A trolley's handle folds on its mast at a hinge made of two facing halves. Design one half that serves for both tubes.

Take z along the hinge axis from the plane where the halves meet. The tube's axis crosses at z = 16 and the tube begins 24 mm from the hinge axis; it is 25 mm outside, 21 mm inside, with a 1.25 mm chamfer inside its mouth. A 10 mm bolt runs through both halves, with a 16 mm head or washer bearing at z = 32.8. Between the halves lie a spring in a 15 mm guard, 45 mm long in all, and round it loose turns of a 3 mm lead, whose plugs need a 12 mm bore from tube to tube.

The handle locks every 10 degrees, including where the tubes stand 106.5 degrees apart, and frees when the halves part by 3.75 mm. It must hold 83 N m. Outdoors; 3,000 a year.

Friction can't hold 83 N m under a hand knob, so the faces get 36 teeth, one for each 10 degrees. They lie between 24 and 32 mm diameter and carry 5.9 kN at 34 MPa, which is little for 6061. Narrow round crests slide into mesh from almost any angle; two that meet head on need a nudge of the handle. A lift of 3.75 mm clears the teeth's 1.9 mm height. The ring of teeth is turned by 0.75 degrees from the neck, so two like pieces mesh at 106.5 degrees.

A cutter leaves its roots round: sharp crests would land there before the flanks touch, and the handle would rock. So the crests are rounded to a radius of 0.3 mm, and the roots milled with a tip radius of 0.2 mm at most, which leaves 0.1 mm between them when the flanks touch. The rounding takes 0.9 mm of the flanks' 2.1 mm mean height, and so raises their pressure from 20 to 34 MPa.

Barrel, neck and spigot are one 6061 forging, then turned and milled: a weld would soften the metal just where the moment passes. The spigot is 20.75 mm thick and 96 mm long, to be bonded into the tube. At its root, 83 N m / 780 mm³ gives 106 MPa.

The barrel's 24 mm bore leaves 4.5 mm round the guard for the lead, which comes through a 12 mm hole along the neck. Barrel and neck are painted black, like the tubes.

The part in CadQuery (millimetres):

```python
"""Hinge lug. Barrel, teeth, neck and spigot are one forging."""

import math
import cadquery as cq

TUBE_D = 25
HANDLE_WALL = 2
HANDLE_BORE = TUBE_D - 2 * HANDLE_WALL
MAST_LEAN = 3.5
HANDLE_RISE = 20
LEAD_HOLE = 12
EDGE = 0.5
HINGE_Y, BARREL_D, BARREL_L, BARREL_EDGE, NECK_L, NECK_BLEND = -16, 32, 34, 2, 24, 2
BARREL_BORE, BARREL_FLOOR, BARREL_RECESS, BARREL_RECESS_L = 24, 22.5, 16.5, 1.2
SPIGOT_D = HANDLE_BORE - 0.25
SPIGOT_L = 96
SPIGOT_R = 1.5
TEETH, TOOTH_ANGLE, TOOTH_STOCK, TOOTH_PLAY = 36, 60, 1.3, 0.02  # Hirth teeth with narrow round crests, which slide into mesh from almost any angle
CREST_R, ROOT_R = 0.3, 0.2  # the crests are rounder than the roots, so that the flanks touch first
TOOTH_TURN = (180 / TEETH - (HANDLE_RISE + 90 - MAST_LEAN) % (360 / TEETH)) / 2  # two like lugs mesh with the handle at its working height
TOOTH_FALL = math.tan(math.pi / TEETH / 2) / math.tan(math.radians(TOOTH_ANGLE / 2))
BOLT_D = 10


def tooth_root(r):
    """Face teeth grow with the radius: the height of a gap's root there, before rounding. Sharp crests would lie as far below z = 0, less twice TOOTH_PLAY."""
    return r * TOOTH_FALL + TOOTH_PLAY


def lug_spigot():
    """Neck and spigot as they are turned, along X from the barrel's axis."""
    end = NECK_L + SPIGOT_L
    return (
        cq.Workplane("XZ", origin=(0, 0, -HINGE_Y))
        .moveTo(0, 0)
        .lineTo(0, TUBE_D / 2)
        .lineTo(NECK_L, TUBE_D / 2)
        .lineTo(NECK_L, SPIGOT_D / 2 + SPIGOT_R)
        .tangentArcPoint((SPIGOT_R, -SPIGOT_R))
        .lineTo(end - 1, SPIGOT_D / 2)
        .lineTo(end, SPIGOT_D / 2 - 1)
        .lineTo(end, 0)
        .close()
        .revolve(360, (0, 0, 0), (1, 0, 0))
    )


half_angle = math.radians(TOOTH_ANGLE / 2)
spread, top, start = math.tan(half_angle), TOOTH_STOCK + 0.5, BARREL_BORE / 2 - 0.5

# The cutter's section runs outward along the sloping root.
half_width = (tooth_root(start) + top) * spread
root_centre = tooth_root(start) - ROOT_R / math.sin(half_angle)
root_x, root_z = ROOT_R * math.cos(half_angle), root_centre + ROOT_R * math.sin(half_angle)
section = (
    cq.Workplane("YZ", origin=(start, 0, 0))
    .moveTo(-half_width, -top)
    .lineTo(-root_x, root_z)
    .threePointArc((0, root_centre + ROOT_R), (root_x, root_z))
    .lineTo(half_width, -top)
    .close()
    .val()
)
reach = BARREL_D / 2 + 0.5 - start
gap = cq.Solid.extrudeLinear(section, [], cq.Vector(reach, 0, reach * TOOTH_FALL))
gaps = (
    cq.Workplane("XY")
    .polarArray(0, TOOTH_TURN, 360, TEETH)
    .eachpoint(lambda loc: gap.moved(loc))
)

# The barrel's seam is turned away from the neck.
barrel = (
    cq.Workplane("XY", origin=(0, 0, -TOOTH_STOCK))
    .circle(BARREL_D / 2)
    .extrude(TOOTH_STOCK + BARREL_L)
    .faces(">Z")
    .edges()
    .fillet(BARREL_EDGE)
    .rotate((0, 0, 0), (0, 0, 1), 180)
)

# The blend between barrel and neck
neck_box = cq.selectors.BoxSelector(
    (5, -TUBE_D / 2 - 1, -HINGE_Y - TUBE_D / 2 - 1),
    (BARREL_D / 2 + 1, TUBE_D / 2 + 1, -HINGE_Y + TUBE_D / 2 + 1),
    boundingbox=True,
)
part = barrel.union(lug_spigot()).edges(neck_box).fillet(NECK_BLEND)

recess = BARREL_L - BARREL_RECESS_L
bore = (
    cq.Workplane("XZ")
    .polyline([
        (0, -top),
        (BARREL_BORE / 2, -top),
        (BARREL_BORE / 2, BARREL_FLOOR),
        (BOLT_D / 2 + EDGE, BARREL_FLOOR),
        (BOLT_D / 2, BARREL_FLOOR + EDGE),
        (BOLT_D / 2, recess - EDGE),
        (BOLT_D / 2 + EDGE, recess),
        (BARREL_RECESS / 2, recess),
        (BARREL_RECESS / 2, BARREL_L),
        (0, BARREL_L),
    ])
    .close()
    .revolve(360, (0, 0, 0), (0, 1, 0))
)
lead_hole = (
    cq.Workplane("YZ", origin=(BARREL_BORE / 3, 0, -HINGE_Y))
    .circle(LEAD_HOLE / 2)
    .extrude(NECK_L + SPIGOT_L)
)

result = (
    part.cut(bore)
    .cut(lead_hole)
    .cut(gaps)
    .edges()
    .filter(lambda edge: edge.Center().z < -TOOTH_STOCK / 2)  # only the crests lie so low
    .fillet(CREST_R)
)
```
